- Covers a lift-out tank for 4 l of clean water; opened by hand for filling.
- Datum: the tank's rim, and the front left corner of its outline, 158 wide × 248.8 mm deep. Corner radii: front left 16, front right 62, rear right 35, rear left 18. The rim is 2 mm wide.
- A foam ring goes between lid and tank wall, 0.4 to 3.4 mm below the rim. It is 3.15 mm wide and should be squeezed to 2.2.
- Inside both long walls, 123 mm from the front, a boss reaches 6.1 mm in from the outline. Its top is 4.0 mm below the rim.
- The lid's top is 5 mm above the rim, flush with the housing, whose front wall stands 2 mm ahead of the outline.
- A carrying handle lies 0.8 mm outside the rear half of the outline.
- As a pump draws water out, air must get in.
- 60,000 a year, in cold tap water.

The lid is ABS, moulded in a two-plate tool. It follows the tank's outline, so the handle's 0.8 mm gap stays free. Its plate is 2.7 mm thick, on an edge 2 mm wide that sits on the rim; the top edge is rounded by 1.4 mm.

A skirt 1.4 mm thick stands 4.2 mm inside the outline. That is the 2 mm wall plus the 2.2 mm to which the foam is squeezed. It reaches 3.6 mm below the rim: enough to back the whole ring, and 0.4 mm short of the two bosses.

A notch 2 mm wide in the rear of the skirt lets air in as the tank empties. The plate's underside is 5 - 2.7 = 2.3 mm above the rim and the foam's top 0.4 mm below it, so 2.7 mm of the notch's height stays open above the foam, or 5.4 mm². The foam touches the tank's wall all round, so air has to pass over it, and the lid's edge sits flat on the rim: that joint alone would leave no sure way in. A groove 6 mm wide and 1 mm high under the edge, opposite the notch, opens 6 mm². Air comes in there from the handle's 0.8 mm gap, passes over the foam and goes through the notch. Even 1 l/min, or 16,700 mm³/s, passes the notch's 5.4 mm² at only 3.1 m/s, which takes less than 1 mbar. At the front a lip 30 mm long sticks out 1.4 mm for the thumb. Only the foam's squeeze holds the lid.

The model, in build123d:

```python
"""Clean lid, drawn where it sits in the housing: the tank's rim is at z = 460, and the front left corner of its outline at x = 6.5, y = -256. The rear is toward +y."""

import math
from build123d import *

DRAFT = 0.5
WALL = 2.0
DOCK_SKIN = 2.7
DOCK_H = 465
FRONT_R = 67
REAR_R = 40
TANK_X, TANK_Y = (6.5, 164.5), (-256, -7.2)
TANK_LEDGE = 441
TANK_RIM = 460
LID_GAP = 2.2  # for the seal, between a lid's skirt and its tank
TANK_PORTS = [(125, -150), (-125, -150), (-125, -70)]  # holes for hoses; not used for this lid
STANDPIPE_TOP = TANK_LEDGE + 4


def disc(r, at=(0, 0)):
    return Face(Wire.make_circle(r, Plane((*at, 0))))


def outline(points, grow=0.0):
    """A polygon through (x, y) or (x, y, corner radius), grown all round."""
    corners = [(Vector(*p[:2]), p[2] if len(p) > 2 else 0) for p in points]
    if sum(a.cross(b).Z for (a, _), (b, _) in zip(corners, corners[1:] + corners[:1])) < 0:
        corners.reverse()
    runs = []
    for k, (p, r) in enumerate(corners):
        a, b = (p - corners[k - 1][0]).normalized(), (corners[(k + 1) % len(corners)][0] - p).normalized()
        turn = math.atan2(a.cross(b).Z, a.dot(b))
        out = Vector(a.Y + b.Y, -a.X - b.X).normalized()
        p += out * (grow / math.cos(turn / 2))
        r = max(r + grow * math.copysign(1, turn), 0.4) if r else 0
        leg, rise = r * math.tan(abs(turn) / 2), r * (1 / math.cos(turn / 2) - 1)
        runs.append((p - a * leg, p - out * math.copysign(rise, turn), p + b * leg, r))
    edges = []
    for (start, middle, end, r), following in zip(runs, runs[1:] + runs[:1]):
        if r:
            edges.append(Edge.make_three_point_arc(start, middle, end))
        if (following[0] - end).length > 1e-6:
            edges.append(Edge.make_line(end, following[0]))
    return Face(Wire(edges))


def rect(x0, x1, y0, y1, r=0, grow=0.0):
    return outline([(x0, y0, r), (x1, y0, r), (x1, y1, r), (x0, y1, r)], grow)


def tile(w, h, at=(0, 0), r=0, turn=0):
    return Pos(*at) * Rot(0, 0, turn) * rect(-w / 2, w / 2, -h / 2, h / 2, r)


ACROSS = {"z": (Plane.XY, 1), "x": (Plane.YZ, 1), "y": (Plane.XZ, -1)}  # outlines are (x, y), (y, z) and (x, z)


def creases(solid, where, inside=True, least=1):
    """The sharp inside or outside corners, from the least length on, whose middle lies where that says."""
    sides, found = {}, []
    for face in solid.faces():
        for edge in face.edges():
            sides.setdefault(edge, []).append(face)
    for edge, faces in sides.items():
        if edge.length > least and where(at := edge @ 0.5):
            a, b = faces[0].normal_at(at), faces[-1].normal_at(at)
            if a.dot(b) < 0.85 and solid.solid().is_inside(at + (a - b) * 0.02) == inside:
                found.append(edge)
    return found


def level(z):
    return lambda p: abs(p.Z - z) < 0.01


def rounded(solid, r, where, inside=False):
    return solid.solid().fillet(r, creases(solid, where, inside, 0))


def flared(wall, plate, r):
    """A wall with the fillet that joins it to a plate."""
    return (rounded(wall + plate, r, lambda p: plate.distance_to(p) < 0.01, True) - plate + wall).solid()


def prisms(outlines, start, end, lean=DRAFT, axis="z", edge=0, root=None):
    """Outlines, drawn at start and extruded to end; the sides lean in on the way. edge: a radius round the end; root: the face that they rise from, and the fillet there."""
    plane, sign = ACROSS[axis]
    way, solids = Vector(0, 0, sign * (end - start)), []
    for face in [f for o in (outlines if isinstance(outlines, list) else [outlines]) for f in o.faces()]:
        solid = Solid.extrude(face, way)
        if lean:
            sides = [f for f in solid.faces() if f.bounding_box(optimal=False).size.Z > way.length / 2]
            solid = solid.draft(sides, Plane((0, 0, 0), z_dir=way), lean)
        if edge:
            solid = rounded(solid, edge, level(way.Z))
        if root:
            solid = flared(solid, Solid.extrude(tile(900, 900), (0, 0, sign * (root[0] - start))), root[1])
        solids.append(plane.location * Pos(0, 0, sign * start) * solid)
    return solids


def pad(*words, **more):
    add(prisms(*words, **more))


def pocket(*words, **more):
    add(prisms(*words, **more), mode=Mode.SUBTRACT)


def tank_outline(grow=0.0):
    (x0, x1), (y0, y1) = TANK_X, TANK_Y
    return outline([(x0, y0, 16), (x1, y0, FRONT_R - 5), (x1, y1, REAR_R - 5), (x0, y1, 18)], grow)


def sided(points, side):
    return [(side * p[0], *p[1:]) for p in points]


side = 1

plug = -WALL - LID_GAP
with BuildPart() as lid:
    pad(tank_outline(), TANK_RIM, DOCK_H)
    fillet(lid.edges().group_by(Axis.Z)[-1], 1.4)
    pocket(tank_outline(-WALL), TANK_RIM, DOCK_H - DOCK_SKIN)
    vent = tile(2, 12, (TANK_X[0] + 40, TANK_Y[1] - 6))  # the clean tank draws its air through this gap and a groove under the lid's edge
    skirt = tank_outline(plug) - tank_outline(plug - 1.4)
    pad(skirt - vent if side > 0 else skirt, DOCK_H - 1, TANK_RIM - 3.6)  # carries the seal
    if side > 0:
        pocket(tile(6, 4, (TANK_X[0] + 40, TANK_Y[1] - 1)), TANK_RIM, TANK_RIM + 1)  # the groove, opposite the gap in the skirt
    pad(tile(30, 2.8, (TANK_X[0] + 56, TANK_Y[0]), 1), TANK_RIM, TANK_RIM + WALL)  # for the thumb
    if side < 0:  # not run here: ribs and a hood for the mirrored lid of a waste water tank
        (inlet,), field = sided(TANK_PORTS[1:2], -1), tank_outline(plug - 1)
        pad([tile(200, 1.5, (100, sum(TANK_Y) / 2 + 35 * (k + 0.5))) & field for k in range(-3, 3)], DOCK_H - 1, DOCK_H - DOCK_SKIN - 8)
        pad(disc(15, inlet) - disc(13.4, inlet) - tile(16, 20, (inlet[0], inlet[1] - 15)), DOCK_H - 1, STANDPIPE_TOP - 7)
        mirror(about=Plane.YZ, mode=Mode.REPLACE)

result = lid.part
```
